A conveyor's chain is re-tensioned through openings in the rear plate of its return end. Between those occasions they must be shut against fingers and dirt.

With the origin at the return curve's centre, x away from the beam and z up, the flat plate has:
- one round opening of 80 mm at x = 45, z = 0;
- four 16 mm holes at x = −90 and −40, z = ±50;
- four M4 threads at x = −105 and 95, z = ±60.

One piece should close all five. It may stand out no more than 6 mm, screw heads included. It carries no load beyond a hand leaning on it, and comes off with one small key. The hall is dry. Sixty are needed a year.

A flat sheet does the whole job. It is laser cut from 2 mm 5052-H32, tumbled so that no edge cuts a hand, and anodised.

The blank is 220 × 140 mm, centred at x = −5. That overlaps the large opening by 20 mm at its end and the small holes by 12 mm above and below, so a little play in the screw holes uncovers nothing. Corners are rounded to 10 mm, and each hole sits at the centre of its corner's arc.

The holes are 4.5 mm for M4 button-head screws. With their low heads the cover stands out a little over 4 mm, inside the 6 allowed. Countersinking would need thicker sheet and a second operation, and brings nothing here.

The model, in FreeCAD:

```python
"""Access cover, lying flat. The origin is the middle of the sheet's back, at x = -5, z = 0 from the return curve's centre; the plate's height runs along y."""

import FreeCAD as App
import Part
from FreeCAD import Vector

COVER_L = 220
COVER_H = 140
COVER_CORNER = 10
COVER_T = 2
COVER_SCREW = 4
COVER_SCREWS = [(s * (COVER_L / 2 - COVER_CORNER), t * (COVER_H / 2 - COVER_CORNER)) for s in (1, -1) for t in (1, -1)]
CLEARANCE = {4: 4.5, 5: 5.5, 6: 6.6, 8: 9}

cover = Part.makeBox(COVER_L, COVER_H, COVER_T, Vector(-COVER_L / 2, -COVER_H / 2, 0))
corners = [e for e in cover.Edges if abs(e.CenterOfMass.z - COVER_T / 2) < 1e-6]
cover = cover.makeFillet(COVER_CORNER, corners)
holes = [Part.makeCylinder(CLEARANCE[COVER_SCREW] / 2, COVER_T + 2, Vector(x, y, -1)) for x, y in COVER_SCREWS]
cover = cover.cut(holes)

result = cover
Part.show(result)
```
